Two parallel beams carry the leg and seat part of a patient bed. Each is fixed to a plate on the bed's slides and hangs out far toward the foot end.

Datum: the kink where the raised back begins; distances toward the foot.
- Slide plate under the beam from 7 to 377.
- Back beam of the same section joins at the kink, rising 5.4°.
- Cross ties meet its inner side at 1,087 and 622.
- Cushion boards lie on top, with M5 screws at 1,042, 522, 332 and 62; the cushion ends at 1,162.
- Height at most 40, as patients must get on low down.
- Worst load: 2,000 N on the free end, all on one beam.
- 120 a year.

The load decides the steel. A beam 1,122 long hangs 745 past the plate, so 2,000 N at its end makes 1.49 kN m. In 70 x 30 x 3 box tube laid flat that is about 270 MPa. Mild steel yields at 235; S355 holds, with a margin of 1.3. The cross ties pass part of the load to the other beam, which adds to that.

Lying flat, the tube is only 30 high and keeps the bed low, and its 70 mm width gives the boards a broad seat. The price is spring: about 16 mm at the end if one beam really takes it all.

The foot end is sawn square. The other end is cut at 2.7°, half the back's rise, so both tubes meet with equal faces for the weld. Four 7 mm holes in the top wall take M5 rivet nuts, since a 3 mm wall is too thin for a good thread.

The part in CadQuery (millimetres):

```python
"""Leg beam. x runs toward the head, with the kink at x = -238; y and z are 0 on the tube's middle line."""

import math
import cadquery as cq

RIVET_NUT = {5: 7, 6: 9}  # their holes
TUBE_WALL = 3
KINK_X = -238
BACK_RISE = 5.4
BEAM_W = 70
BEAM_H = 30
BEAM_START = -1360
LEG_SCREWS = (-1280, -760)
SEAT_SCREWS = (-570, -300)


def box_tube(width, height, start, end):
    inside = (
        cq.Workplane("YZ", origin=(start, 0, 0))
        .rect(width - 2 * TUBE_WALL, height - 2 * TUBE_WALL)
        .extrude(end - start)
    )
    return (
        cq.Workplane("YZ", origin=(start, 0, 0))
        .rect(width, height)
        .extrude(end - start)
        .edges("|X")
        .fillet(TUBE_WALL)
        .cut(inside)
    )


def beyond_mitre(x, angle):
    """The waste past a saw cut across x; the cut leans by angle, toward +x at the top."""
    lean = math.radians(angle)
    plane = cq.Plane(origin=(x, 0, 0), xDir=(0, 1, 0), normal=(math.cos(lean), 0, -math.sin(lean)))
    return cq.Workplane(plane).rect(2 * BEAM_W, 2 * BEAM_W).extrude(20)


screw_holes = (
    cq.Workplane("XY", origin=(0, 0, BEAM_H / 2))
    .pushPoints([(x, 0) for x in LEG_SCREWS + SEAT_SCREWS])
    .circle(RIVET_NUT[5] / 2)
    .extrude(-TUBE_WALL)
)

result = (
    box_tube(BEAM_W, BEAM_H, BEAM_START, KINK_X + 10)
    .cut(beyond_mitre(KINK_X, -BACK_RISE / 2))
    .cut(screw_holes)
)
```
